Seven leads pass up through the hollow shaft of a robot's turning drive. The shaft spins at up to 2,830 rpm, and this piece keeps the leads off it. It stands still. Heights count from the floor of its lower seat.

- Lower seat: bore 27 mm, 6.5 mm deep, over a 23 mm hole. An M4 set screw points at the axis, 2.5 mm up.
- Spinning bore: 29 mm, from 14 to 73.5 mm.
- Above it a slowly turning floor, also with a 29 mm bore, ends at 79.5 mm. Screw heads on it stand outside a 50 mm circle, up to 83.5 mm.
- On top sits a cable clamp's foot: underside at 87.5 mm, 4 mm thick, centre hole 27.3 mm, three M3 screws on a 34 mm circle, one of them 30° clockwise from the set screw, seen from above.
- Leads: two of 6 mm, two of 4, two of 3 and one of 2.4. The 6 mm leads have plugs 15 mm across at both ends, which must pass through.
- The coil above tugs and twists lightly as the robot turns.
- 200 a year.

The 29 mm spinning bore and the leads' plugs squeeze this tube from both sides: the second 15 mm plug passes beside the first 6 mm lead, 21 mm together, before the thinner leads go in. An outside of 27 mm leaves 1 mm all round to the shaft, and a 23 mm bore leaves a 2 mm wall. Turned 6061 aluminium holds that wall straight and round over the 91.5 mm length.

A flange 42 mm across and 5 mm thick carries the clamp's foot. It stays 4 mm inside the ring of screw heads and 3 mm above the turning floor, and it is thick enough for three M3 threads. Above it the tube runs on for 4 mm and centres the foot.

At the lower end a flat, 0.5 mm deep and as high as the seat, faces the set screw. The screw then stops the liner from turning with the coil's twist as well as from lifting.

The bore's edges are chamfered: 1 mm above, where the leads bend over the edge, and 0.5 mm below, so that nothing catches where the bore meets the seat's 23 mm hole.

CAD program (CadQuery, mm):

```python
"""Cable liner. z = 0 is the top of its flange, 87.5 above the floor of its lower seat."""

import cadquery as cq

SHAFT_FLAT = 0.5
DECK_Z = 95
LINER_D, LINER_BORE, LINER_FLANGE_D, LINER_FLANGE, LINER_CIRCLE, LINER_TOP = 27, 23, 42, 5, 34, 146
LINER_PLATE_T = 8
LINER_LIP = 1.5
LINER_SPACER_L = 30
LINER_PLATE_Z = DECK_Z - LINER_SPACER_L - LINER_PLATE_T
COIL_FOOT_T = 4
FIT = 0.04

LINER_L = LINER_TOP - LINER_PLATE_Z - LINER_LIP

flange = (
    cq.Workplane("XY")
    .circle(LINER_FLANGE_D / 2)
    .extrude(-LINER_FLANGE)
    .edges("%CIRCLE")
    .chamfer(0.3)
)

screws = (
    cq.Workplane("XY")
    .polarArray(LINER_CIRCLE / 2, 60, 360, 3)
    .circle(3 / 2)
    .extrude(-LINER_FLANGE)
)

flat = cq.Workplane("XY", origin=(0, LINER_D / 2 - SHAFT_FLAT, -LINER_L)).box(
    LINER_D, LINER_D, LINER_PLATE_T - LINER_LIP, centered=(True, False, False)
)

liner = (
    cq.Workplane("XY", origin=(0, 0, -LINER_L))
    .circle((LINER_D - FIT) / 2)
    .extrude(LINER_L + COIL_FOOT_T)
    .edges("%CIRCLE")
    .chamfer(0.3)
    .union(flange)
    .faces(">Z")
    .workplane(origin=(0, 0, 0))
    .hole(LINER_BORE)
)
liner = liner.faces("<Z").edges(cq.selectors.RadiusNthSelector(0)).chamfer(0.5)
liner = liner.faces(">Z").edges(cq.selectors.RadiusNthSelector(0)).chamfer(1)

result = liner.cut(screws).cut(flat)
```
